The forearm of a robot joins a turning steel spindle to the wrist's fork, 569 mm further out. The spindle's face has an 82 mm bore, six M8 threads on a 126 mm circle and a 6 mm dowel hole on the same circle. The fork's face has an 80 mm bore, six M6 threads on 104 mm and a like dowel hole. Both are closed behind, so screws must go in from the forearm's side. Each dowel hole lies midway between two threads, and both are on the same side of the arm. Four 6 mm leads and an 8 mm air tube pass through the middle. A 3 mm rubber bush grips them on the floor of the fork's bore, 6.4 mm deep; the forearm's end must press it to 2.4 mm. Hard stops bend the root with 890 N m, falling to nothing 874 mm out, and the forearm's own drive twists it with up to 127 N m. Weight here loads every joint behind; 400 a year, dusty air.

Low weight and room for leads call for a thin tube, about 100 mm across in the middle and flared to the screw circles at its ends. It is A356-T6, sand cast round a core, with a wall of 5.3 to 6 mm between the flares. Halfway along the stress is only 606 N m / 39,300 mm³ = 15 MPa, so the foundry's wall sets the thickness, not the load.

The screws lie in scallops cast into the flares, long enough to lay each screw in from the side. Two opposite scallops of each flare draw with the mould; the other four are undercut, and need sand cores of their own. The scallops leave about 4.5 mm of wall at the thinnest. Their end walls are milled as seats for hardened washers: an M8 at 20 kN presses 146 MPa under its washer, and a bare head would press harder. The bending adds 2 × 890 / (6 × 0.063) = 4.7 kN to the worst root screw, well below its preload.

Turned spigots, 5 mm long at the root and 4 at the neck, centre the tube; one dowel at each end clocks it. The neck's spigot also holds the leads' bush, to which it leaves 6.4 − 4 = 2.4 mm.

The part in CadQuery (millimetres):

```python
"""Forearm tube, along X: the spindle's face is at x = 121, and the fork's at x = 690."""

import math
import cadquery as cq

FIT = 0.04  # comes off a pilot that slips into its bore
CLEAR = {6: 6.6, 8: 9}
WASHER = {6: (6.4, 12, 1.6), 8: (8.4, 16, 1.6)}
DRILL_POINT = 0.3  # height of a 118 degree point, in diameters

SPINDLE_BORE = 82
SPINDLE_FLANGE = (107, 121)
TUBE_FROM, TUBE_TO, TUBE_WALL = SPINDLE_FLANGE[1], 690, 6
TUBE_ROWS = [(TUBE_FROM - 8, 74), (146, 73), (178, 63), (215, 55.5), (400, 50), (590, 45.5), (635, 47), (668, 56), (TUBE_TO + 7, 61)]  # x, radius
SEAT_STOCK, SEAT_L, SEAT_R = 2, 10, 3.5  # the screws' washers lie on milled seats
ROOT_GRIP, NECK_GRIP = 25, 12  # without the washers
ROOT_CIRCLE, NECK_CIRCLE = 126, 104
ROOT_SCALLOP, NECK_SCALLOP, SCALLOP_L = (67, 13), (55, 10), 130  # centre radius, radius
ROOT_PILOT_L = 5
NECK_PILOT, NECK_PILOT_L = 80, 4
DOWEL, DOWEL_DEPTH = 6, 9.5


def tube_slope(a, b, c):
    """The slope at row b of a curve that doesn't overshoot its rows."""
    rates = [(q[1] - p[1]) / (q[0] - p[0]) for p, q in ((a, b), (b, c)) if p != q]
    return 2 * rates[0] * rates[-1] / (rates[0] + rates[-1]) if rates[0] * rates[-1] > 0 else 0


def turned(points):
    """Revolves the outline (x, radius) about X."""
    return cq.Workplane("XY").polyline(points).close().revolve(360, (0, 0, 0), (1, 0, 0))


def tube_skin():
    rows = TUBE_ROWS
    outline = cq.Workplane("XY").moveTo(*rows[0])
    for before, start, end, after in zip([rows[0], *rows], rows, rows[1:], [*rows[2:], rows[-1]]):
        third = (end[0] - start[0]) / 3
        leaving, arriving = tube_slope(before, start, end), tube_slope(start, end, after)
        outline = outline.bezier(
            [(start[0] + third, start[1] + third * leaving), (end[0] - third, end[1] - third * arriving), end],
            includeCurrent=True,
        )
    outline = outline.lineTo(rows[-1][0] + 4, 0).lineTo(rows[0][0] - 5, 0).close()  # the ends have draft
    face = cq.Face.makeFromWires(outline.val()).clean()  # joins the curves into one
    return cq.Workplane(obj=face).revolve(360, (0, 0, 0), (1, 0, 0))


def tube_room():
    start, end = TUBE_ROWS[0][0] - 6, TUBE_ROWS[-1][0] + 5
    return turned([(start, 0), (start, 35), (130, 36), (165, 47), *((x, r - TUBE_WALL) for x, r in TUBE_ROWS[3:6]), (665, 39), (685, 34), (end, 34), (end, 0)])


def tube_end(x, way, length, pilot, d):
    """All that stands outside the face at x and its chamfered pilot; way is 1 or -1 along X."""
    r, tip, out = pilot / 2, x + way * length, x + way * (length + 10)
    return turned([(out, 0), (tip, 0), (tip, r - 1), (tip - way, r), (x, r), (x, d / 2), (out, d / 2)])


def scallop(seat, way, centre, r):
    """Room for a screw and its key, open to the outside."""
    u, v = -0.2, math.sqrt(1 - 0.2**2)  # the walls spread by 2 over a length of 10
    outer = r + 2
    return (
        cq.Workplane("YZ", origin=(seat + way * SEAT_STOCK, 0, 0))
        .moveTo(centre + r * u, r * v)
        .threePointArc((centre - r, 0), (centre + r * u, -r * v))
        .lineTo(centre + 10 + outer * u, -outer * v)
        .lineTo(centre + 10 + outer * u, outer * v)
        .close()
        .extrude(way * (SCALLOP_L - SEAT_STOCK))
    )


def washer_seat(seat, way, radius, washer):
    """A pocket at the head of a scallop, milled from the side; its end wall is the seat."""
    flat = washer[1] + 1
    return (
        cq.Workplane("XY")
        .box(SEAT_L, flat + 4, flat + 2 * SEAT_R, centered=(True, False, True))
        .edges("|Y")
        .fillet(SEAT_R)
        .translate((seat + way * SEAT_L / 2, radius - flat / 2, 0))
    )


def dowel_hole(x, way, radius):
    """A reamed hole that goes from the face at x into the tube."""
    r, tip = DOWEL / 2, (DOWEL - 0.2) / 2
    floor = x + way * DOWEL_DEPTH
    return (
        cq.Workplane("XY")
        .polyline([(x, radius), (x, radius + r), (floor, radius + r), (floor, radius + tip), (floor + way * DRILL_POINT * 2 * tip, radius)])
        .close()
        .revolve(360, (x, radius), (x + 1, radius))
    )


tube = (
    tube_skin()
    .cut(tube_room())
    .cut(tube_end(TUBE_FROM, -1, ROOT_PILOT_L, SPINDLE_BORE - FIT, 154))
    .cut(tube_end(TUBE_TO, 1, NECK_PILOT_L, NECK_PILOT - FIT, 128))
)

for x, way, grip, circle, d, (centre, r) in (
    (TUBE_FROM, 1, ROOT_GRIP, ROOT_CIRCLE, 8, ROOT_SCALLOP),
    (TUBE_TO, -1, NECK_GRIP, NECK_CIRCLE, 6, NECK_SCALLOP),
):
    seat = x + way * grip
    clear = cq.Workplane("YZ", origin=(x, 0, 0)).center(circle / 2, 0).circle(CLEAR[d] / 2).extrude(way * grip)
    for tool in (scallop(seat, way, centre, r), washer_seat(seat, way, circle / 2, WASHER[d]), clear):
        for k in range(6):
            tube = tube.cut(tool.rotate((0, 0, 0), (1, 0, 0), 30 + 60 * k))
    tube = tube.cut(dowel_hole(x, way, circle / 2))  # on the screw circle

result = tube
```
